Please design the upper cover of a servo, which also mounts it. Heights are from its joint with a 40 x 20.5 mm metal sleeve, x from the middle.

At x = -10.1 a 10 x 2.5 mm ball bearing sits from 9.95 to 12.45, loaded by up to 390 N. Above it a 5.8 x 0.8 mm O-ring seals the 5.99 mm shaft. The horn's spline starts at 14.2; stay below that. A 17.7 mm gear turns beneath, from 4.0 to 7.4.

At x = 1.0 and 10.1, brass bushes of 3.5 x 2.1 mm start at 9.8. A 15.4 mm wheel at x = 1.0 reaches 9.7.

Inside, a frame rim of 38.2 x 18.7 mm ends at 1.3. A rubber ring round it, 0.35 mm wide and 0.8 mm high, seals the joint. Four 1.8 mm tapping screws on 35.2 x 15.5 mm come from below, tips at 6.3. The customer's plate has a 41 x 21 mm cut-out and M4 screws on 48.6 x 10 mm. Output torque is 3.14 N m. A label of 10.4 x 15.8 x 0.15 mm is glued on top at x = 7.2. Make 200,000 yearly, splash-tight.

The cover holds the upper ends of three gear axes and passes the output torque to the customer's plate. Moulding gives the seats and the mounting ears in one shot; PBT with 30% glass is stiff enough to hold them.

The bearing is pressed into a 9.98 mm pocket in a 12.4 mm boss, which leaves 1.2 mm of wall. Above it a 7.3 mm gland squeezes the O-ring by about 18%, and the bearing closes the gland. The bushes press into 3.47 mm sockets, and ribs tie the bosses together.

The ears are 2.9 mm thick, each with a central rib. Their 4.5 mm holes are slotted open to the end. The side walls are 0.85 mm beside the frame's rim and 0.36 round a sealing groove at the joint. The roof is about 1.1 mm and steps up over the gears, and the shaft boss ends at 14.0. The screws cut their own thread in 1.5 mm pilot holes.

The part in CadQuery (millimetres):

```python
"""Top cover. Heights are from the servo's floor: the joint with the metal sleeve (the shell) is at 26.5. The motor end is at +x."""

import math
import cadquery as cq

case_l, case_w, case_r = 40, 20.5, 1.5
taper = 0.6                                 # draft of the mouldings
shell_top = 26.5
shell_wall = 0.8
spigot_play = 0.1                           # a side, between the shell and the rims inside it
spigot_l = case_l - 2 * (shell_wall + spigot_play)
spigot_w = case_w - 2 * (shell_wall + spigot_play)
spigot_r = 0.9
lead_in = 0.3
screw_dx, screw_dy = 35.2, 15.5             # pattern of the four case screws
screw_hole, screw_pilot = 2.1, 1.5
gasket_groove_w, gasket_groove_h = 0.54, 0.58
output_x = -10.1
last_centres, centres = 11.1, 9.1
centre_x = output_x + last_centres
motor_x = centre_x + centres                # axis of the second bush, over the motor
output_tip_d = 17.7                         # passes inside the gasket's seat in the cover
end_float = 0.1                             # each stack of gears has three times this
edge_break = 0.1
train_top = 36.2
wheel_3_t = 1.8
wheel_3_z = train_top - wheel_3_t
output_z = 24.5
output_wheel_z, output_wheel_t = 6, 3.4
collar_top = 11.8
bearing_w = 2.5
bearing_float = 0.15
upper_bearing_z = output_z + collar_top + bearing_float
bearing_seat = 9.98
bush_h = 2.1
bush_socket = 3.47
bush_z = train_top + end_float
seal_bore, seal_room, seal_mouth, seal_lead = 7.3, 1.05, 7.6, 0.2  # its gland, which the upper bearing closes
ear_z, ear_t, ear_span, ear_w, ear_r = 26.9, 2.9, 54.2, 18.6, 2
ear_hole, ear_hole_dx, ear_hole_dy, ear_slot = 4.5, 48.6, 10, 2.6  # standard servo mounting pattern
ear_slot_r, edge_r = 0.2, 0.15              # blends on the ears and their ribs
ear_rib_t, ear_rib_h, ear_rib_flat, ear_rib_l, ear_rib_toe = 1.3, 2, 1.3, 5.8, 0.6
shoulder_z, shoulder_low_z, shoulder_knee_x, shoulder_blend, shoulder_r = 38.2, 36.2, 1, 60, 0.5
crown_z, crown_r, crown_end_x, crown_slope, crown_corner, crown_edge = 39.6, 8.5, 14.2, 16, 0.4, 0.25
boss_top, boss_d, boss_rim_h, boss_cone_d, boss_dish_d, boss_dish = 40.5, 13.2, 0.5, 10.8, 10.2, 0.3
boss_ring_d, shaft_hole = 8, 6.4
boss_notch_w, boss_notch_l = 0.7, 1.2
label_x = 7.2
label_l = 10.4
label_w = 15.8
label_r = 0.3
label_sink = 0.2
label_gap = 0.15
roof_t, cover_play = 1.1, 0.05
cover_post_r, cover_pilot_top = 1.8, 34.4
gear_play = 0.15
bearing_boss_d, bush_boss_d, rib_t = 12.4, 5.8, 1
rim_top = 27.8
screw_places = [(sx * screw_dx / 2, sy * screw_dy / 2) for sx in (-1, 1) for sy in (-1, 1)]


def level(z, x=0):
    return cq.Workplane("XY", origin=(x, 0, z))


def underside(z):
    """A level workplane that faces down, for holes drilled from below."""
    return cq.Workplane(cq.Plane((0, 0, z), (1, 0, 0), (0, 0, -1)))


def tan(degrees):
    return math.tan(math.radians(degrees))


def rounded(length, width, r):
    return cq.Sketch().rect(length, width).vertices().fillet(r)


def bay(z, length, width, post_r, corner_r=0.4):
    """A rectangle whose corners give way to the four case screws, post_r from each."""
    x, y, c = length / 2, width / 2, corner_r
    screw_x, screw_y = screw_dx / 2, screw_dy / 2
    post_x, post_y = screw_x - post_r, screw_y - post_r
    # Half the way round: the end of each straight, then the end of the arc after it
    half = [
        ((x, post_y - c), (x - c, post_y)),
        ((screw_x, post_y), (post_x, screw_y)),
        ((post_x, y - c), (post_x - c, y)),
        ((-post_x + c, y), (-post_x, y - c)),
        ((-post_x, screw_y), (-screw_x, post_y)),
        ((-x + c, post_y), (-x, post_y - c)),
    ]
    other_half = [((-a[0], -a[1]), (-b[0], -b[1])) for a, b in half]
    plan = level(z).moveTo(x, -post_y + c)
    for line_end, arc_end in half + other_half:
        plan = plan.lineTo(*line_end).tangentArcPoint(arc_end, relative=False)
    return plan.close().val()


def spigot(z, grow=0):
    """Outline of the rims that enter the shell, grown by so much a side."""
    return level(z).placeSketch(rounded(spigot_l + 2 * grow, spigot_w + 2 * grow, spigot_r + grow))


def crown(z, inset=0):
    """Outline of the raised top of the cover at height z: round about the output, square at the motor end."""
    grow = (crown_z - z) * tan(crown_slope) - inset
    r, end = crown_r + grow, crown_end_x + grow
    corner = crown_corner + grow + inset
    return (
        level(z)
        .moveTo(output_x, -r)
        .lineTo(end - corner, -r)
        .tangentArcPoint((end, -r + corner), relative=False)
        .lineTo(end, r - corner)
        .tangentArcPoint((end - corner, r), relative=False)
        .lineTo(output_x, r)
        .threePointArc((output_x - r, 0), (output_x, -r))
        .close()
    )


def under_shoulder(drop=0):
    """All that lies under the cover's shoulder, which falls toward the motor end."""
    x = case_l / 2 + 1
    fall = (shoulder_z - shoulder_low_z) / (case_l / 2 - shoulder_knee_x)
    top = shoulder_z - drop
    return (
        cq.Workplane("XZ")
        .polyline([(-x, 0), (x, 0), (x, top - fall * (x - shoulder_knee_x)), (shoulder_knee_x, top), (-x, top)])
        .close()
        .extrude(case_w, both=True)
        .edges("|Y")
        .edges(cq.selectors.NearestToPointSelector((shoulder_knee_x, 0, top)))
        .fillet(shoulder_blend)
    )


def ears():
    """Both mounting ears, with slotted holes and a rib each."""
    ear_top, wall_x = ear_z + ear_t, case_l / 2
    side = [(wall_x + ear_rib_l, ear_top), (wall_x + ear_rib_l, ear_top + ear_rib_toe), (wall_x + ear_rib_flat, ear_top + ear_rib_h)]
    rib = (
        cq.Workplane("XZ")
        .polyline(side + [(-x, z) for x, z in reversed(side)])
        .close()
        .extrude(ear_rib_t / 2, both=True)
        .edges()
        .filter(lambda e: e.Center().z > ear_top + edge_break)
        .fillet(edge_r)
    )
    plate = (
        level(ear_z)
        .rect(ear_span, ear_w)
        .extrude(ear_t)
        .edges("|Z")
        .fillet(ear_r)
        .rarray(ear_hole_dx, ear_hole_dy, 2, 2)
        .circle(ear_hole / 2)
        .cutBlind(ear_t)
        .rarray(ear_span, ear_hole_dy, 2, 2)
        .rect(ear_hole, ear_slot)
        .cutBlind(ear_t)
        .edges("|Z")
        .filter(lambda e: abs(abs(abs(e.Center().y) - ear_hole_dy / 2) - ear_slot / 2) < 1e-4)
        .fillet(ear_slot_r)
        .edges(">Z")
        .fillet(edge_r)
    )
    return plate.union(rib)


roof_z = bush_z + bush_h
boss_z = upper_bearing_z
pocket_top = upper_bearing_z + bearing_w
inner_l, inner_w = spigot_l + 2 * cover_play, spigot_w + 2 * cover_play

# The gear room
draft = (shoulder_z - rim_top) * tan(taper)
room_walls = cq.Solid.makeLoft(
    [
        bay(rim_top, inner_l, inner_w, cover_post_r),
        bay(shoulder_z, inner_l - 2 * draft, inner_w - 2 * draft, cover_post_r + draft, 0.4 - draft),
    ],
    True,
)
room = (
    cq.Workplane(obj=room_walls)
    .intersect(under_shoulder(roof_t))
    .union(crown(wheel_3_z, inset=roof_t + 0.3).extrude(roof_z - wheel_3_z, taper=crown_slope))
    .union(spigot(shell_top, cover_play).extrude(rim_top - shell_top))
    .union(spigot(shell_top, gasket_groove_w).extrude(gasket_groove_h))
)
# The two screw posts beside the output wheel give way to it
room = room.union(
    level(rim_top, output_x)
    .circle(output_tip_d / 2 + gear_play + 0.02)
    .extrude(output_z + output_wheel_z + output_wheel_t + 0.3 - rim_top, taper=0.5)
)
# Bosses for the bearing and the two bushes, tied by ribs
boss_h = roof_z - boss_z
bosses = (
    level(boss_z)
    .pushPoints([(output_x, 0)])
    .circle(bearing_boss_d / 2)
    .extrude(boss_h)
    .pushPoints([(centre_x, 0)])
    .circle(bush_boss_d / 2)
    .extrude(boss_h)
    .pushPoints([(centre_x, 0)])
    .rect(rib_t, case_w)
    .extrude(boss_h)
    .pushPoints([(centre_x, 0)])
    .rect(2 * centres, rib_t)
    .extrude(boss_h)
    .pushPoints([(motor_x + bush_boss_d / 2, 0)])
    .slot2D(2 * bush_boss_d, bush_boss_d)
    .extrude(boss_h)
)
room = room.cut(bosses)

walls = rounded(case_l, case_w, case_r)
cover = (
    level(ear_z)
    .placeSketch(walls)
    .extrude(crown_z - ear_z, taper=taper)
    .intersect(under_shoulder())
    .edges()
    .filter(lambda e: e.BoundingBox().zmin > wheel_3_z and e.BoundingBox().ylen < case_w - 1)
    .fillet(shoulder_r)
    .union(level(shell_top).placeSketch(walls).extrude(ear_z - shell_top))
    .union(crown(shoulder_low_z).extrude(crown_z - shoulder_low_z, taper=crown_slope))
    .edges(">Z")
    .fillet(crown_edge)
)
label = rounded(label_l + 2 * label_gap, label_w + 2 * label_gap, label_r + label_gap)
cover = cover.cut(level(crown_z - label_sink, label_x).placeSketch(label).extrude(label_sink))
cover = cover.union(ears())

# Boss round the shaft: a conical ring with four notches and a small ring inside it
dish_z = boss_top - boss_dish
boss = (
    cq.Workplane("XZ", origin=(output_x, 0, 0))
    .polyline([
        (0, crown_z), (boss_d / 2, crown_z), (boss_d / 2, crown_z + boss_rim_h), (boss_cone_d / 2, boss_top), (boss_dish_d / 2, boss_top),
        (boss_dish_d / 2, dish_z), (boss_ring_d / 2, dish_z), (boss_ring_d / 2, boss_top), (0, boss_top),
    ])
    .close()
    .revolve(360, (0, 0), (0, 1))
    .edges("%CIRCLE")
    .filter(lambda e: e.Center().z > crown_z + edge_break)
    .fillet(edge_break)
)
notches = (
    level(dish_z, output_x)
    .polarArray(boss_dish_d / 2 + boss_notch_l / 4, 0, 360, 4)
    .rect(boss_notch_l, boss_notch_w)
    .extrude(boss_dish)
)
cover = cover.union(boss).cut(notches).cut(room)

# Bearing pocket, whose floor only the outer ring reaches; seal gland and shaft hole
seal_top = pocket_top + seal_room
pocket = (
    cq.Workplane("XZ", origin=(output_x, 0, 0))
    .polyline([
        (0, boss_z), (bearing_seat / 2 + lead_in, boss_z), (bearing_seat / 2, boss_z + lead_in), (bearing_seat / 2, pocket_top),
        (seal_mouth / 2, pocket_top), (seal_bore / 2, pocket_top + seal_lead), (seal_bore / 2, seal_top),
        (shaft_hole / 2, seal_top), (shaft_hole / 2, boss_top), (0, boss_top),
    ])
    .close()
    .revolve(360, (0, 0), (0, 1))
)
cover = (
    cover.cut(pocket)
    .copyWorkplane(underside(boss_z))
    .pushPoints([(centre_x, 0), (motor_x, 0)])
    .cskHole(bush_socket, bush_socket + 2 * edge_break, 90, roof_z - boss_z)
    .copyWorkplane(underside(rim_top))
    .pushPoints(screw_places)
    .cskHole(screw_pilot, screw_hole, 60, cover_pilot_top - rim_top)
)

result = cover
```
